After winding, something must close each slot of a servo motor's stator, keep the wires in and insulate them from the tooth tips. Sizes are from the motor's axis.
- Slot mouth: 1.8 mm wide, from 21 to 22.5 mm
- Behind it, a channel between paper liners 0.25 mm thick: 2.56 mm wide at 22.5, widening evenly to 3.54 at 26.25. The liners' edges end at the tooth tips, at 22.5.
- The rotor turns at 20.4 mm, so nothing may come through the mouth.
- The steel stack is 80 mm long; the liners stand 3 mm out at each end.
- It slides in from one end over 40 turns of 0.67 mm wire.
- 560 V link, 150 °C, varnished afterwards
- 36,000 a year

A flat strip would close the mouth but leave a short path from the wire round the liner's edge to the tooth. So the wedge is a U. Its rounded crown spans the mouth, and its legs run 2.5 mm down inside the liner, which lengthens that path by as much.

It is calendered aramid paper, good for 220 °C, cut on a steel-rule die and folded hot. At 0.5 mm it is twice as thick as the liner, so it is stiff enough to be pushed in from the end over the wires.

The crown's outer radius is 1.44 mm. At about 2.9 mm across, the wedge is far wider than the 1.8 mm mouth and can't come through to the rotor. The legs follow the widening channel, which also keeps the wedge from moving inward.

Its 86 mm length matches the liners, so the insulation is closed right to their ends.

The model, in FreeCAD:

```python
"""Slot wedge."""

from math import cos, radians, sin, tan

import FreeCAD as App
import Part
from FreeCAD import Vector

SHEET_T, SHEETS = 0.5, 160
STACK_L = SHEETS * SHEET_T
STATOR_BORE = 42
SLOTS = 24
TOOTH_W = 2.8
SLOT_R = 2.5
TOOTH_TIP = 1.5
SLOT_ANGLE = 360 / SLOTS
SLOT_TOP = STATOR_BORE / 2 + TOOTH_TIP
SLOT_CENTRE = (SLOT_R + TOOTH_W / 2) / sin(radians(SLOT_ANGLE / 2))
LINER_T, LINER_OUT, SLOT_PLAY = 0.25, 3, 0.02
WEDGE_T, WEDGE_LAP = 0.5, 2.5  # the wedge is a U whose legs lap so far down inside the liner


def polar(radius, angle):
    return radius * cos(radians(angle)), radius * sin(radians(angle))


def slot_flank(inset, radius):
    """The point of a slot's flank, moved in by inset, that lies at that distance from the axis."""
    half = radians(SLOT_ANGLE / 2)
    return radius, radius * tan(half) - (TOOTH_W / 2 + inset) / cos(half)


LINED = LINER_T + 2 * SLOT_PLAY
WEDGE_CENTRE = (SLOT_TOP + SLOT_PLAY - TOOTH_W / 2 - LINED) / (1 - sin(radians(SLOT_ANGLE / 2)))
WEDGE_R = WEDGE_CENTRE - SLOT_TOP - SLOT_PLAY
WEDGE_END = WEDGE_CENTRE + polar(WEDGE_R, 90 + SLOT_ANGLE / 2)[0] + polar(WEDGE_LAP, SLOT_ANGLE / 2)[0]


def wedge_outline(inset, end):
    """The room that a wedge spans, moved in by inset: its crown closes the slot's mouth, and its legs run along the liner to end."""
    x, y = slot_flank(LINED + inset, end)
    dx, dy = polar(WEDGE_R - inset, 90 + SLOT_ANGLE / 2)
    z = -(STACK_L / 2 + LINER_OUT)
    start = Vector(WEDGE_CENTRE + dx, -dy, z)
    stop = Vector(WEDGE_CENTRE + dx, dy, z)
    legs = Part.makePolygon([start, Vector(x, -y, z), Vector(x, y, z), stop])
    crown = Part.Arc(stop, Vector(WEDGE_CENTRE - WEDGE_R + inset, 0, z), start).toShape()
    return Part.Face(Part.Wire(legs.Edges + [crown]))


length = Vector(0, 0, STACK_L + 2 * LINER_OUT)
wedge = wedge_outline(0, WEDGE_END).extrude(length)
wedge = wedge.cut(wedge_outline(WEDGE_T, SLOT_CENTRE).extrude(length))

result = wedge
Part.show(result)
```
